- First segment of a locking prosthetic finger, from knuckle to middle joint. Neighbouring fingers stand 18.5 mm away.
- Datum: knuckle axis; X to the middle joint at (40, 0), Y to the back.
- At the knuckle: a base 10.8 mm wide on a 3 mm pin, and a spring 9.4 mm across whose leg pushes up 7 mm ahead of the axis.
- A rack link 5 mm thick passes through lengthwise. A pawl 5 mm thick at its hub turns on a 3 mm pin at (16.2, 5.9) and locks on it. Under overload its two dogs, 8.2 mm over all, land on the link at (24.8, 4.2), on a slope that falls 34° toward the tip.
- An M4 ball plunger lies along X at Y = 7.5, its nose at X = 11.
- Middle joint: bush 3.5 mm outside, between cheeks 5.2 mm apart and 8 mm over all. Coupler 1.5 mm thick, on a 2.5 mm pin at (39.7, -5.9).
- Stops: at 0° the next segment's tail lands at (28.6, 1.7), on a slope that falls 26° toward the tip; at 95° the base's foot lands at (8.7, 1.9).
- Ultimate: a handle presses 950 N at (23.5, -5.7). Knuckle pin 3.9 kN, pawl pin 4.5 kN, middle joint 1.65 kN.
- 250,000 pinches of 30 N. Light weight matters. 800 a year.

Strength for little weight points to 7075-T6, milled and hard anodised.

The link is a fork 16 mm wide at the knuckle, tapering to 10 mm at the shoulders and 5 mm at the middle joint. The fork's cheeks are 2.45 mm thick, so the knuckle pin presses with 3,870 / (2 x 2.2 x 3) = 290 MPa. A bridge across the fork holds the plunger and takes the spring's leg.

The hard place is the neck, where the slot for the rack ends and the middle joint's force enters the two cheeks. The slot's floor slopes at 33° with the rack and has R0.5 corners. The web above it is only 3.2 mm wide, so that its roots keep off those corners. On the palm side a rib 8 mm wide deepens the section where the handle bears. I estimate 290 MPa nominal there, with local yielding in the corners at the ultimate load.

Sloped shoulders stop the straight finger, and ledges in the fork stop it at 95°.

CAD program (build123d, mm):

```python
"""Main link."""

import cmath
import math
from build123d import *

def turn(degrees):
    return cmath.rect(1, math.radians(degrees))


def angle(p):
    return math.degrees(cmath.phase(p))


def xy(p):
    return p.real, p.imag


B1, B2, B3 = 0j, 39.7 - 5.9j, 40 + 0j  # main link: knuckle, coupler, middle joint
PAWL_PIN = 16.2 + 5.9j
MIDDLE_DROOP = -19  # the middle and tip segments against the main link, finger straight
A2_ON_MIDDLE = -11 + 0.5j
A2 = B3 + A2_ON_MIDDLE * turn(MIDDLE_DROOP)
BIG_PIN, LINK_PIN = 3, 2.5  # m6 dowel pins: the big size at knuckle and pawl, the other at the coupler
LEAD_IN = 0.25
BIG_SEAT, LINK_SEAT = BIG_PIN - 0.01, LINK_PIN - 0.005
LINK_BUSH = 3.5
BUSH_LEAD_IN = 0.2
LINK_HALF, SIDE_PLAY = 2.5, 0.1
SLOT_HALF = LINK_HALF + SIDE_PLAY
LEVER_CENTRE = -6.6 - 33j
LEVER_R = 50.3
LEVER_DOG = 50
DOG_R = 0.8
DOG = LEVER_CENTRE + (LEVER_R - DOG_R) * turn(LEVER_DOG)
STOP_GAP = 0.02
PLUNGER_D = 4
PLUNGER_NOSE = 11 + 7.5j
WIRE = 0.8
COIL_R = 4.3
BASE_HALF = 5.4
MAIN_HALF, TAPER_FROM, TAPER_TO, TAPER_BLEND = 8, 6, 22.1, 12
SHOULDER_HALF, SHOULDER_END, NECK_FROM, NECK_BLEND = 5, 31.2, 32.2, 1  # the cheeks keep their thickness to the end of the rack's slot
LAND_SLOPE = 26  # extension stop: the tail of the middle link lands flat on both shoulders
FORK_HALF, FORK_END = BASE_HALF + 0.15, 12.4
LEDGE = 7.8 + 1.9j
MAIN_SLOPE, CROWN_X, CROWN_R, MAIN_EDGE = 34, 14.7, 6, 0.5
BRIDGE_FROM, BRIDGE_TO, BRIDGE_UNDER, BOSS_TOP, BOSS_ROOT, BOSS_HALF = 4.5, 9.5, COIL_R + WIRE / 2, 10.4, 8.6, 2.9
PALM_RIB_FROM, PALM_RIB, PALM_RIB_R, PALM_RIB_HALF = 13 - 0.8j, 27.6 + 3.4j, 10, 4  # a rib deepens the neck on the palm side, where a hook load bends it most; it stands in from the flanks
RAMP, RAMP_TILT, RAMP_R = 22.3 - 5.1j, 33, 0.5  # the floor of the rack's slot follows the rack link, and has round corners
NECK_TOP, NECK_WEB_HALF = 1.1, 1.6  # the web on the neck is narrower than the slot, so that its roots keep off those corners
PAWL_PIN_HALF = 6
COUPLER_SLOT = 1.7
CLEVIS, CLEVIS_TILT = 42.7 - 1.5j, 29  # the floor of the coupler's slot
SMALL_EYE_R = 2.4
BUSHED_EYE_R = 2.9
CORNER_R = 1.1
TAIL_EYE_R = 2.6


def meeting(a, a_way, b, b_way):
    """Where two lines cross."""
    return a + a_way * ((b - a) / b_way).imag / (a_way / b_way).imag


LAND = A2 + TAIL_EYE_R * turn(-90 - LAND_SLOPE)  # where the tail's flat begins


def belt(*wheels):
    """The outline of a belt run anticlockwise round (centre, radius); a negative radius is a hollow, 0 a corner."""
    ways = [turn(angle(q - p) + math.degrees(math.asin((r - s) / abs(q - p)))) for (p, r), (q, s) in zip(wheels, wheels[1:] + wheels[:1])]
    edges = []
    for k, (centre, r) in enumerate(wheels):
        before, after, (onward, s) = ways[k - 1], ways[k], wheels[(k + 1) % len(wheels)]
        start, end = centre - 1j * r * before, centre - 1j * r * after
        if abs(end - start) > 1e-6:
            sweep = math.copysign((math.copysign(1, r) * angle(after / before)) % 360, r)
            edges.append(Edge.make_three_point_arc(xy(start), xy(centre + (start - centre) * turn(sweep / 2)), xy(end)))
        edges.append(Edge.make_line(xy(end), xy(onward - 1j * s * after)))
    return Face(Wire(edges))


def corner_wheels(*corners):
    """The wheels that round a polygon through (x, y) or (x, y, radius), anticlockwise."""
    points = [complex(c[0], c[1]) for c in corners]
    rings = list(zip(points[-1:] + points[:-1], points, points[1:] + points[:1], [c[2] if len(c) > 2 else 0 for c in corners]))
    if sum((a.conjugate() * p).imag for a, p, _, _ in rings) < 0:
        rings = [(b, p, a, r) for a, p, b, r in rings[::-1]]
    wheels = []
    for a, p, b, r in rings:
        bend = angle((b - p) / (p - a))
        r = math.copysign(r, bend)
        wheels.append((p + 1j * r * turn(angle(p - a) + bend / 2) / math.cos(math.radians(bend / 2)), r))
    return wheels


def rounded_polygon(*corners):
    return belt(*corner_wheels(*corners))


def both_sides(*half):
    """A plan that is symmetric about its first axis, from the corners of one half."""
    return rounded_polygon(*half, *[(c[0], -c[1], *c[2:]) for c in half[::-1]])


def touching(point, slope, r, x):
    """The wheel of radius r at x whose belt runs through point, falling at slope; the metal lies below."""
    normal = turn(90 - slope)
    return complex(x, ((point / normal).real - r - x * normal.real) / normal.imag), r


def across(face, half):
    """A side view, extruded to both sides of the middle plane."""
    return Solid.extrude(face.moved(Pos(0, 0, -half)), (0, 0, 2 * half))


def upright(plan, y0, y1):
    """A plan (x, z), extruded from y0 to y1."""
    return Solid.extrude(plan.moved(Plane.XZ.offset(-y0).location), (0, y1 - y0, 0))


def lengthwise(section, x0, x1):
    """A section (y, z), extruded from x0 to x1."""
    return Solid.extrude(section.moved(Plane.YZ.offset(x0).location), (x1 - x0, 0, 0))


def pin_hole(at, d, half, mouth=LEAD_IN):
    """A reamed cross hole with a lead-in at both mouths."""
    r, far = d / 2, half + 0.8
    side = [(0, -far), (r + mouth + 0.8, -far), (r, mouth - half), (r, half - mouth), (r + mouth + 0.8, far), (0, far)]
    return Solid.revolve(Face(Wire.make_polygon([(u, 0, v) for u, v in side])), 360, Axis.Z).moved(Pos(*xy(at)))


def rod(start, way, d, length):
    return Solid.make_cylinder(d / 2, length, Plane(start, z_dir=way))


def main_outline():
    rest = DOG - (DOG_R + STOP_GAP) * turn(90 - MAIN_SLOPE)  # the dogs land here under overload
    land = LAND - STOP_GAP * turn(90 - LAND_SLOPE)
    hollow = meeting(rest + 6 * turn(90 - MAIN_SLOPE), turn(-MAIN_SLOPE), land + 6 * turn(90 - LAND_SLOPE), turn(-LAND_SLOPE))
    return belt((B1, 3.6), (11 - 21j, -20), (B2, SMALL_EYE_R), (B3, BUSHED_EYE_R), touching(land, LAND_SLOPE, -2.4, 34.5), (hollow, -6), touching(rest, MAIN_SLOPE, CROWN_R, CROWN_X))


def neck_outline():
    """The web that fills the hollow behind the middle joint, between the cheeks of the middle link."""
    return belt((B3, BUSHED_EYE_R), (35.6 + 2.6j, -2.1), (complex(29, NECK_TOP), 0), (33 - 4j, 0), (B3 - 3j, 0))


def palm_rib_outline():
    """It rises out of the hollow behind the fork, and runs out in the coupler's eye."""
    return belt((PALM_RIB_FROM, 0), (PALM_RIB, PALM_RIB_R), (B2, SMALL_EYE_R), (complex(29, NECK_TOP), 0))


def main_plan():
    return both_sides((-8, MAIN_HALF), (TAPER_FROM, MAIN_HALF, TAPER_BLEND), (TAPER_TO, SHOULDER_HALF, TAPER_BLEND), (48, SHOULDER_HALF))


def neck_reliefs():
    """The room for the middle link's cheeks, (x, z)."""
    out = 2 * SHOULDER_HALF - LINK_HALF
    return [rounded_polygon((2 * SHOULDER_END - NECK_FROM, s * out), (NECK_FROM, s * LINK_HALF, NECK_BLEND), (50, s * LINK_HALF), (50, s * out)) for s in (1, -1)]


def boss_outline():
    return rounded_polygon((BRIDGE_FROM, BRIDGE_UNDER), (BRIDGE_TO + 3, BRIDGE_UNDER), (BRIDGE_TO + 3, BOSS_ROOT), (BRIDGE_TO, BOSS_ROOT, CORNER_R), (BRIDGE_TO, BOSS_TOP), (BRIDGE_FROM, BOSS_TOP, 0.8))


def fork_plan():
    """The room for the base and the slot for rack link and pawl."""
    return both_sides((-8, FORK_HALF), (FORK_END, FORK_HALF, 1.6), (FORK_END + 1.2, SLOT_HALF), (RAMP.real - 0.4, SLOT_HALF))


def spring_bay():
    """Behind the ledges the fork is open up to the bridge."""
    return both_sides((-8, FORK_HALF), (LEDGE.real, FORK_HALF, 1.6))


def fork_windows():
    """What is open from back to palm, behind and before the plunger's bridge."""
    return [both_sides((-8, FORK_HALF), (BRIDGE_FROM, FORK_HALF)), both_sides((BRIDGE_TO, SLOT_HALF, 1.6), (RAMP.real - 0.4, SLOT_HALF))]


along_clevis = turn(CLEVIS_TILT)
with BuildPart() as link:
    add(across(main_outline(), MAIN_HALF + 1))
    add(upright(main_plan(), -12, 12), mode=Mode.INTERSECT)
    chamfer([e for e in link.edges() if min(abs(v.Z) for v in e.vertices()) > 2 and e.vertices()[0].Z * e.vertices()[-1].Z > 0 and abs((e @ 0 - e @ 1).X) > 1e-3], MAIN_EDGE)
    add(across(palm_rib_outline(), PALM_RIB_HALF))
    add([upright(plan, -12, 12) for plan in neck_reliefs()], mode=Mode.SUBTRACT)
    add([across(boss_outline(), BOSS_HALF), across(neck_outline(), NECK_WEB_HALF)])
    add([upright(plan, -12, 12) for plan in fork_windows()], mode=Mode.SUBTRACT)
    add([upright(fork_plan(), -12, LEDGE.imag), upright(spring_bay(), -12, BRIDGE_UNDER)], mode=Mode.SUBTRACT)
    add(lengthwise(both_sides((0, SLOT_HALF, RAMP_R), (12, SLOT_HALF)), -5, 14).moved(Pos(*xy(RAMP)) * Rot(0, 0, RAMP_TILT)), mode=Mode.SUBTRACT)
    add(across(rounded_polygon(*[xy(CLEVIS + p * along_clevis) for p in (-14, 4, 4 - 8j, -14 - 8j)]), COUPLER_SLOT / 2), mode=Mode.SUBTRACT)
    add([pin_hole(B1, BIG_SEAT, MAIN_HALF), pin_hole(PAWL_PIN, BIG_SEAT, PAWL_PIN_HALF),
         pin_hole(B3, LINK_BUSH, LINK_HALF, BUSH_LEAD_IN), pin_hole(B2, LINK_SEAT, LINK_HALF)], mode=Mode.SUBTRACT)
    add(rod((BRIDGE_FROM - 1, PLUNGER_NOSE.imag, 0), (1, 0, 0), PLUNGER_D, BRIDGE_TO - BRIDGE_FROM + 2), mode=Mode.SUBTRACT)  # M4

result = link.part
```
